At the bottom of its stroke, a robot's vertical column is stopped by its own top plate, which lands on two shock absorbers. That plate is yours.

Datum is the column's axis, seen from above, with y to the rear. The column is aluminium, 190 wide across its front, which lies at y = −70. Two legs, x = ±69 to ±78, run back to y = 93, open between them. Two tie straps fill the outer 3 mm of each side at the front and have M5 holes at y = −62, 7.5 mm above the column's end. The absorbers have 22 mm caps at (0, 123) and (38, 123). Together they take 225 J in 23 mm, pushing the plate up and off the column.

A belt idler hangs below at (0, 75) on two M6 screws, 24 mm apart, and pulls down with 2.2 kN. Sixty a year.

The absorbers stand 30 mm behind the column, so the plate needs a tail. It reaches y = 137 and is ±56 wide at its end, which covers both caps.

225 J in 23 mm is 9.8 kN on average, and it tries to peel the plate off. Eight M5 go down into the legs, four a side, with the last pair at y = 84, close to the load. The straps tie down the front, through threads in the plate's sides.

The plate is milled from 15 mm aluminium. The left leg holds 3.6 kN at 73 mm, which bends the rear 60 mm of plate at about 120 MPa, under half of yield. The thickness also gives the side threads enough metal round them.

The body is 184 wide, so the straps lie flush with the column's sides. The idler's two screws pass through clearance holes and bear on top, so the belt's pull only presses the plate down.

The part in build123d (millimetres):

```python
"""Column cap. x and y run from the column's axis; the column's end, on which the plate lies, is z = 1072."""

import math
from collections import namedtuple
from build123d import *

X, Y, Z = Vector(1, 0, 0), Vector(0, 1, 0), Vector(0, 0, 1)
SIDES = (-1, 1)
CUT = Mode.SUBTRACT
PITCH = {3: 0.5, 4: 0.7, 5: 0.8, 6: 1, 8: 1.25, 10: 1.5, 12: 1.75, 16: 2, 20: 2.5}  # ISO 261, coarse
CLEARANCE = {3: 3.4, 4: 4.5, 5: 5.5, 6: 6.6, 8: 9, 10: 11, 12: 13.5, 16: 17.5, 20: 22}  # ISO 273, medium
COUNTERBORE = {3: 6.5, 4: 8.2, 5: 9.5, 6: 11, 8: 14.5, 10: 17.5, 12: 19.5}
Screws = namedtuple("Screws", "m length grip way points head", defaults=["Cap"])
Guide = namedtuple("Guide", "size wide high waist pitch hole head sink m top gap block_w block_l steel along across deep grams_m grams kind", defaults=["standard"])
GUIDE_20 = Guide(20, 20, 17.5, 14.6, 60, 6, 9.5, 8.5, 5, 30, 4.6, 44, 77.5, 50.5, 36, 32, 6, 2210, 300)
Belt = namedtuple("Belt", "pitch teeth wide rise back deep groove wheel_w")
DOUBLING_BELT = Belt(8, 22, 30, 0.7, 2.2, 3.5, 5.8, 37)
Mesh = namedtuple("Mesh", "module teeth hub face rack_teeth rack_w rack_h")


def pitch_radius(gear):
    return gear.teeth * (gear.module if isinstance(gear, Mesh) else gear.pitch / math.pi) / 2


def tip_radius(belt):
    return pitch_radius(belt) - belt.rise


def frame(origin, z=Z, x=None):
    return Location(Plane(origin=origin, x_dir=x or (Y if abs(z.X) > 0.9 else X), z_dir=z))


def grid(xs, ys, zs):
    xs, ys, zs = (v if hasattr(v, "__iter__") else [v] for v in (xs, ys, zs))
    return [Vector(x, y, z) for x in xs for y in ys for z in zs]


def both(half, middle=0):
    return (middle - half, middle + half)


def row(count, pitch, middle=0):
    return [middle + (k - (count - 1) / 2) * pitch for k in range(count)]


def moved(screws, *places):
    """The same screws, seen from the unit in which their piece stands at these places."""
    way = (places[0] * Pos(screws.way)).position - places[0].position
    return screws._replace(way=way, points=[(place * Pos(p)).position for place in places for p in screws.points])


STAGE_STROKE = 900  # each stage of a telescope: 1800 at the tool
Fork = namedtuple("Fork", "gap arm deep reach base m apart axle")
FORK = Fork(38, 6, 28, 46, 14, 6, 24, 10)
Clamp = namedtuple("Clamp", "wide long plate pad m across along")
END_CLAMP = Clamp(50, 112, 9, 8, 5, 38, row(3, 40))
COLUMN_W = 190
COLUMN_FACE = -70
COLUMN_BACK = 93
COLUMN_Z = (-217, 1072)
COLUMN_LEG = 9
TUBE_W = 75
BLOCK_X = TUBE_W / 2 + GUIDE_20.top
LEG_IN = BLOCK_X + 1.5
CAP_T = (10, 15)  # the column's foot and cap
STRAP_T = 3  # straps, let into the column's sides, tie its cap down
STRAP_SCREWS = [Screws(5, 10, STRAP_T, s * X, grid(s * (COLUMN_W / 2 - STRAP_T), COLUMN_FACE + 8, (990, 1035, COLUMN_Z[1] + CAP_T[1] / 2)), "Button") for s in SIDES]
CAP_PLATE_SCREWS = [Screws(5, 2 * t, t, s * Z, grid(both(LEG_IN + COLUMN_LEG / 2), ys, z)) for s, t, z, ys in zip(SIDES, CAP_T, COLUMN_Z, ((58, 82), (-24, 30, 64, 84)))]
DOUBLING_Y = TUBE_W / 2 + END_CLAMP.pad + DOUBLING_BELT.back + tip_radius(DOUBLING_BELT)
LIFT_ABSORBER_AT = Vector(0, 123, COLUMN_Z[1] - STAGE_STROKE)
WING_X = 56
LOW = (Align.CENTER, Align.CENTER, Align.MIN)


def rounds(points, way, d, length, mode=Mode.ADD):
    with Locations([frame(p, way) for p in points]):
        Cylinder(d / 2, length, align=LOW, mode=mode)


def holes(points, way, d, depth):
    rounds(points, way, d, depth, CUT)


def outline(corners):
    """A sketch through corners (u, v), or (u, v, radius) where it is rounded."""
    with BuildSketch() as sketch:
        with BuildLine():
            Polyline([c[:2] for c in corners], close=True)
        make_face()
        for u, v, radius in (c for c in corners if len(c) > 2):
            fillet(sketch.vertices().sort_by_distance((u, v, 0))[0], radius)
    return sketch.sketch


def mirrored(half):
    return half + [(-c[0], *c[1:]) for c in reversed(half)]


def slab(axis, span, sketch, mode=Mode.ADD):
    """Extrudes a sketch over a span of an axis. Its u, v are y, z for X; x, z for Y; x, y for Z."""
    plane = Plane.YZ if axis == X else Plane.XZ if axis == Y else Plane.XY
    extrude(Pos(axis * min(span)) * (plane * sketch), amount=abs(span[1] - span[0]), dir=axis, mode=mode)


def drilled(points, way, d, depth):
    """Blind holes that end in the drill's point."""
    holes(points, way, d, depth)
    with Locations([frame(Vector(p) + way * depth, way) for p in points]):
        Cone(d / 2, 0, 0.3 * d, align=LOW, mode=CUT)


def tapped(points, way, m, depth, pitch=None):
    """Blind threads, with the tap drill three pitches deeper."""
    pitch = pitch or PITCH[m]
    holes(points, way, m, depth)
    drilled(points, way, round(m - pitch + 0.01, 1), depth + 3 * pitch)


def tap(*sets, wall=None):
    """The threads for sets of screws: blind, or through a wall."""
    for s in sets:
        if wall:
            holes(s.points, -s.way, s.m, wall)
        else:
            tapped(s.points, -s.way, s.m, math.ceil(s.length - s.grip + 1.5 * PITCH[s.m]))


def clear(*sets, sink=0):
    """Clearance holes for sets of screws, counterbored by sink."""
    for s in sets:
        holes(s.points, s.way, CLEARANCE[s.m], s.grip)
        if sink:
            holes([p + s.way * s.grip for p in s.points], s.way, COUNTERBORE[s.m], sink)


def jack_screws(fork, length, grip):
    """Through a plate whose inner face is z = 0, into a fork's base."""
    return Screws(fork.m, length, grip, Z, grid(both(fork.apart / 2), 0, 0), "Hex")


def doubling_jack_screws(top):
    return moved(jack_screws(FORK, 40 if top else 20, CAP_T[top]), frame((0, DOUBLING_Y, COLUMN_Z[top]), SIDES[top] * Z))


with BuildPart() as cap:
    out = COLUMN_W / 2 - STRAP_T
    half = [(out, COLUMN_FACE + 1), (out, COLUMN_BACK, 8), (WING_X, LIFT_ABSORBER_AT.Y + 14, 8)]
    slab(Z, (COLUMN_Z[1], COLUMN_Z[1] + CAP_T[1]), outline(mirrored(half)))
    clear(CAP_PLATE_SCREWS[1], doubling_jack_screws(True))
    tap(*STRAP_SCREWS)

result = cap.part
```
